Two uprights, 200 mm apart, form the backbone of a lobby robot; we need 400 a year. Heights are from the foot, which stands on a steel deck.

- Foot: an M8 from below; brackets fore and aft, M6, 27 up.
- Top: at 830, a bracket and an M8 lifting eye.
- Aft face, 15 from the axis: two shelves, each on a 5 mm dowel (161 and 632) with an M6 17 higher; a board panel, M6 at 273 and 515.
- Outer face, 15 from the axis: the display's carrier, dowel at 454, M6 at 319, 494 and 669.
- Inner face: cable clips.

The dowels set the heights; the screws should need no exact holes. A visitor's 30 N, shared by two, acts 746 up. Lifting pulls each with 320 N.

Fastenings on all four faces, at heights that needn't be exact, call for slotted profile: 30 × 30 mm in 6063, slot 8, sawn to 830. Slot nuts take the M6 screws anywhere, so no face is drilled for them, and the cable clips fit the same slots.

Only the dowels need true places. Their seats are reamed to 4.98 mm in the core at 161, 454 and 632, for a press fit, in the same jig that taps the ends. The profile's 6.8 mm core hole suits M8, 20 mm deep at both ends, for the foot screw and the lifting eye.

The section's second moment is about 37,000 mm⁴. With 15 N at 746 mm the mast bends 15 × 746³ / (3 × 70,000 × 37,000) = 0.8 mm, taking the deck as stiff. The stress at the foot is about 4.5 N/mm².

The part in CadQuery (millimetres):

```python
"""Mast."""

import math
import cadquery as cq

PLATE = 6.35
WALL = 4  # formed ABS shells
BODY_Z = 256
BACK_LEAN = math.radians(11)
BACK = cq.Plane((0, 184, 680), xDir=(-1, 0, 0), normal=(0, math.cos(BACK_LEAN), math.sin(BACK_LEAN)))
TAB_V = 240
TAB_DROP = 24
UPPER_DECK_Z = BODY_Z + 4
UPPER_DECK_TOP = UPPER_DECK_Z + PLATE
MAST = 30
MAST_L = 830
MAST_THREAD = 20
MAST_SLOT, MAST_CORE = ((4.1, 15), (4.1, 12.8), (8.25, 12.8), (8.25, 10), (4.2, 6)), 6.8
DOWEL_SEAT = 4.98
SHELF_DOWEL = 40
CARRIER_DOWEL_Z = 720


def mast_profile():
    profile = cq.Workplane("XY").rect(MAST, MAST).extrude(MAST_L).edges("|Z").fillet(2)
    slot = (
        cq.Workplane("XY")
        .polyline([*MAST_SLOT[::-1], *[(-x, y) for x, y in MAST_SLOT]])
        .close()
        .extrude(MAST_L)
    )
    for i in range(4):
        profile = profile.cut(slot.rotate((0, 0, 0), (0, 0, 1), i * 90))
    return profile.faces(">Z").workplane().hole(MAST_CORE)


def mast_dowels():
    """Height over the mast's foot, and way, of the dowels for both shelves and the display carrier."""
    shelves = [(shelf_corner(row).z - SHELF_DOWEL - UPPER_DECK_TOP, "XZ") for row in (-1, 1)]
    return [*shelves, (CARRIER_DOWEL_Z - UPPER_DECK_TOP, "YZ")]


def shelf_corner(row):
    """Where a shelf bends down into its tab, behind the lower (-1) or upper (1) row of screws."""
    return BACK.toWorldCoords((0, row * TAB_V + TAB_DROP, -WALL))


mast = mast_profile()
for end in (0, MAST_L - MAST_THREAD):
    mast = mast.cut(cq.Workplane("XY", origin=(0, 0, end)).circle(4).extrude(MAST_THREAD))
for z, way in mast_dowels():
    mast = mast.cut(cq.Workplane(way, origin=(0, 0, z)).circle(DOWEL_SEAT / 2).extrude(MAST, both=True))

result = mast
```
